In a servo motor's front flange, this piece keeps the front bearing from moving forward. Distances run forward from the front face of the bearing's outer ring.

- Outer ring: 85 across, 74 inside; it pushes forward with up to 610 N.
- Flange: the bearing's 85 bore runs on to 4.7, then opens to 108. Four M5 threads start there, on a 95 circle.
- Shaft: 44.8 across, turning. A circlip 56 across turns with it, from 0 to 1.75.
- A customer's hub may turn at 16. It can cover the screws, but must be narrower than the flange's 108 bore, which runs on to 16.2. Nothing may touch the hub, screw heads included.
- Some customers add a 45 x 62 x 8 lip seal, which needs a seat here.
- Coolant splash; 4,000 needed a year.

The clamping force must reach the bearing, not the flange. The pilot is therefore 5 mm long in a bore 4.7 deep, which leaves 0.3 mm open under the rim. It presses the outer ring from 76 mm outward, clear of the ring's 74 mm inside.

The whole piece is 15 mm high, so a hub at 16 runs 1 mm clear. M5 heads are 5 high and sink 5.4.

The lip seal gets a 62 mm seat with a 2.5 mm wall behind it. That wall ends 0.75 mm in front of the turning circlip, and its 46 mm hole clears the shaft by 0.6 all round.

A380 is die cast at this volume. Front pockets 6 mm deep leave 4 mm in the 10 mm rim, with bosses at the screws, so that the walls stay even. Pilot, rim face and seal seat are turned.

The part in CadQuery (millimetres):

```python
"""Bearing retainer.

z = 0 is its front face, and z runs back to the bearing's outer ring at 15. A name that ends in _AT is a depth behind the flange's mounting face.
"""

import math
import cadquery as cq

STOCK = 0.5  # on cast faces that are machined
LEAD_IN = 0.5
CLEAR = {2: 2.2, 2.5: 2.7, 3: 3.4, 4: 4.5, 5: 5.5, 10: 11}


def polar(radius, angle):
    return radius * math.cos(math.radians(angle)), radius * math.sin(math.radians(angle))


def ring_of(circle, count, start=0):
    return [polar(circle / 2, start + 360 / count * k) for k in range(count)]


FRONT_BEARING, FRONT_BEARING_AT = (45, 85, 19, 57.6, 74), 13  # 6209
FRONT_LIP = 76
RETAINER_AT = -2
RETAINER_T = 10
RETAINER = 107.4
RETAINER_H = FRONT_BEARING_AT - RETAINER_AT
RETAINER_SCREWS, RETAINER_SINK, RETAINER_SINK_DEEP, RETAINER_BOSS = ring_of(95, 4, 45), 9.4, 5.4, 13
RETAINER_STEP, RETAINER_STEP_DEEP = 77, 2
SEAL_SEAT, SEAL_DEEP, SEAL_WALL, SHAFT_HOLE = 62, 8, 2.5, 46
POCKET_IN, POCKET_OUT, POCKET_DEEP, POCKET_RIB = 83, 101, 6, 2.6


def outline(points):
    """A closed sketch through (x, y) or (x, y, corner radius)."""
    wire = cq.Wire.makePolygon([cq.Vector(p[0], p[1]) for p in points], close=True)
    sketch = cq.Sketch().face(wire)
    for x, y, radius in (p for p in points if len(p) == 3):
        sketch = sketch.reset().vertices(cq.NearestToPointSelector((x, y, 0))).fillet(radius)
    return sketch.reset()


def turned(points):
    """A turned shape, through (diameter, z) or (diameter, z, corner radius)."""
    section = outline([(p[0] / 2, *p[1:]) for p in points])
    return cq.Workplane("XZ").placeSketch(section).revolve(360, (0, 0, 0), (0, 1, 0))


RETAINER_PILOT = [(FRONT_BEARING[1] - 1.05, RETAINER_H), (FRONT_BEARING[1] - 0.05, RETAINER_H - LEAD_IN), (FRONT_BEARING[1] - 0.05, RETAINER_T)]
SEAL_FLOOR = RETAINER_STEP_DEEP + SEAL_DEEP
RETAINER_BORE = [(SEAL_SEAT + 2, RETAINER_STEP_DEEP - LEAD_IN), (SEAL_SEAT, RETAINER_STEP_DEEP + LEAD_IN), (SEAL_SEAT, SEAL_FLOOR), (SHAFT_HOLE, SEAL_FLOOR), (SHAFT_HOLE, SEAL_FLOOR + SEAL_WALL + 1)]


def retainer_casting():
    seat, back = RETAINER_T + STOCK, RETAINER_H + STOCK
    casting = turned([(0, SEAL_FLOOR - STOCK), (SEAL_SEAT - 1.4, SEAL_FLOOR - STOCK, 0.8), (SEAL_SEAT - 0.7, RETAINER_STEP_DEEP), (RETAINER_STEP, RETAINER_STEP_DEEP, 1.2), (RETAINER_STEP + 1, 0, 0.6),
                      (RETAINER - 0.6, 0, 0.8), (RETAINER, seat), (FRONT_BEARING[1] + 1.2, seat), (FRONT_BEARING[1] + 0.8, back), (FRONT_LIP, back),
                      (FRONT_LIP - 1, RETAINER_STEP_DEEP + 3.5, 1.2), (SEAL_SEAT + 6, RETAINER_STEP_DEEP + 3.5, 1.2), (SEAL_SEAT + 5, SEAL_FLOOR + SEAL_WALL, 1.5), (0, SEAL_FLOOR + SEAL_WALL)])
    pockets = cq.Sketch().circle(POCKET_OUT / 2).circle(POCKET_IN / 2, mode="s")
    for angle in (0, 90):
        pockets = pockets.rect(RETAINER, POCKET_RIB, angle=angle, mode="s")
    for angle in (45, 135):
        pockets = pockets.rect(RETAINER, RETAINER_BOSS, angle=angle, mode="s")
    pockets = pockets.reset().vertices().fillet(1.5).reset()
    cores = (
        cq.Workplane("XY")
        .placeSketch(pockets)
        .extrude(POCKET_DEEP, taper=5)
        .faces(">Z")
        .edges()
        .fillet(0.7)
    )
    sinks = (
        cq.Workplane("XY")
        .pushPoints(RETAINER_SCREWS)
        .circle(RETAINER_SINK / 2)
        .extrude(RETAINER_SINK_DEEP, taper=3)
    )
    return casting.cut(cores).cut(sinks)


screw_holes = cq.Workplane("XY").pushPoints(RETAINER_SCREWS).circle(CLEAR[5] / 2).extrude(RETAINER_H)

retainer = (
    retainer_casting()
    .cut(turned([(0, RETAINER_H), *RETAINER_PILOT, (RETAINER + 2, RETAINER_T), (RETAINER + 2, RETAINER_H + 2), (0, RETAINER_H + 2)]))
    .cut(turned([(0, RETAINER_BORE[0][1]), *RETAINER_BORE, (0, RETAINER_BORE[-1][1])]))
    .cut(screw_holes)
)

result = retainer
```
